A slide tells its controller where home is by putting a flag into a slotted optical switch. Please design that flag.

It screws to the end face of the slide's plate, which is 9 mm thick. Two M3 threads lie at mid-thickness, 10 and 17 mm sideways from the switch's centre line. With the slide at home, the switch's fork begins 8 mm beyond the end face and ends at 13 mm. Its slot is 5 mm wide, and its floor lies 6.5 mm below the plate's mid-thickness. The slide can run on about 6 mm past home, and the flag must pass through without touching.

It carries no load, but works near silicone that gets wiped off. Each machine has three: 900 a year.

One strip with one fold does this job: a leg against the end face and a blade that points into the slot. It is laser-cut from 1 mm stainless, which needs no coating that could chip or thicken the blade.

The blade reaches 11.5 mm from the end face. At home it is 3.5 mm into the 5 mm fork, enough to cut the beam there, and it can travel on through the open slot. Being 1 mm thick, it has 2 mm of air on each side, so the switch needs no fine setting.

The strip is 8 mm wide, which keeps it within the 9 mm plate and 2.5 mm above the slot's floor. Two 3.4 mm holes at 10 and 17 mm stop it from turning. The fold has an inside radius of 1 mm, equal to the thickness.

The model, in OpenSCAD:

```openscad
// Flag. Enters the home switch's fork

$fn = 96;

CLEARANCE = 3.4;  // M3, ISO 273 medium
FLAG_T = 1;
FLAG_W = 8;
FLAG_LEG = 21;
FLAG_REACH = 11.5;
FLAG_SCREWS = [10, 17];
eps = 0.01;

// Points on an arc about centre c, from angle a to angle b.
function arc(c, r, a, b, n = $fn / 4) =
    [for (i = [0:n]) let (t = a + (b - a) * i / n) c + r * [cos(t), sin(t)]];

// The bent strip, seen from the side.
module flag_profile() {
    bend = [-1.5 * FLAG_T, 2 * FLAG_T];
    polygon(concat(
        [[-FLAG_LEG, 0]],
        arc(bend, 2 * FLAG_T, -90, 0),
        [[FLAG_T / 2, FLAG_REACH], [-FLAG_T / 2, FLAG_REACH]],
        arc(bend, FLAG_T, 0, -90),
        [[-FLAG_LEG, FLAG_T]]
    ));
}

module flag() {
    difference() {
        rotate([90, 0, 0])
            linear_extrude(FLAG_W, center = true)
                flag_profile();
        for (a = FLAG_SCREWS)
            translate([-a, 0, -eps])
                cylinder(d = CLEARANCE, h = FLAG_T + 2 * eps);
    }
}

flag();
```
